Two crossed plier handles turn on each other at a fork, with one of these rivets on each side and nothing between them, because 4 mm wire must pass through the middle. The fork is 6.2 mm wide inside, and the rivet can only be entered from there. Measured outward from the fork's inside face, the turning cheek fills 0 to 1.2 mm and has a 6 mm hole. The fixed cheek fills 1.35 to 2.55 mm and has a 5 mm hole. Inside the fork, the jaws leave a space 8.4 mm across round the axis. Each rivet carries 1,255 N sideways at a full squeeze, and the handles must still turn freely after it is set. Yearly need: 40,000.

The rivet has to be fixed in one cheek and free in the other, so it is stepped. A 5.9 mm shoulder, 1.35 mm long, carries the turning cheek with 0.1 mm of play in the hole and 0.15 mm endways. The 5 mm shank fills the fixed cheek. Setting the rivet clamps that cheek against the shoulder's 0.45 mm ledge and can't pinch the moving one.

Soft C10C wire suits both cold heading and setting. The outer end is hollowed, then spread and rolled into a 7 mm rim. The hollow ends level with the shoulder, so the shear plane is solid: 1,255 N / 19.6 mm² = 64 MPa.

The inner head is 7.5 mm across, within the jaws' space, and only 0.7 mm thick. Two heads leave 6.2 - 1.4 = 4.8 mm for the wire. Nickel plating protects the rivet.

The model, in CadQuery:

```python
"""Fulcrum rivet. As set. The inner cheek turns on the shoulder; the shank fills the outer cheek's hole, and the rolled rim clamps it.
Z runs outward from the middle of the fork, so the fork's inside face is at Z = 3.1."""

import cadquery as cq

PLAY = 0.1
SHEET = 1.2
FORK = 6.2                           # width between the cheeks
CHEEK = FORK / 2 + SHEET             # outer face of a cheek
STEP = SHEET + 0.15
RIVET_HOLE, SHOULDER_HOLE = 5, 6     # in the outer and the inner cheek
SHOULDER_D = SHOULDER_HOLE - PLAY
RIVET_HEAD_D, RIVET_HEAD_H = 7.5, 0.7   # inside the fork
RIVET_BORE, BORE_DEPTH, BORE_CONE, RIM_D, RIM_H = 3.5, 0.3, 0.9, 7, 0.8

foot, head, seat, top = FORK / 2 - RIVET_HEAD_H, FORK / 2, FORK / 2 + STEP, CHEEK + STEP
rivet = (
    cq.Workplane("XZ")
    .moveTo(RIVET_BORE / 2, top)
    .lineTo(RIVET_BORE / 2, top - BORE_DEPTH)
    .lineTo(0, top - BORE_DEPTH - BORE_CONE)
    .lineTo(0, foot)
    .lineTo(RIVET_HEAD_D / 2, foot)
    .lineTo(RIVET_HEAD_D / 2, head)
    .lineTo(SHOULDER_D / 2, head)
    .lineTo(SHOULDER_D / 2, seat)
    .lineTo(RIVET_HOLE / 2, seat)
    .lineTo(RIVET_HOLE / 2, top)
    .lineTo(RIM_D / 2, top)
    .threePointArc(((RIVET_BORE + RIM_D) / 4, top + RIM_H), (RIVET_BORE / 2, top))
    .close()
    .revolve(360, (0, 0), (0, 1))
)

result = rivet
```
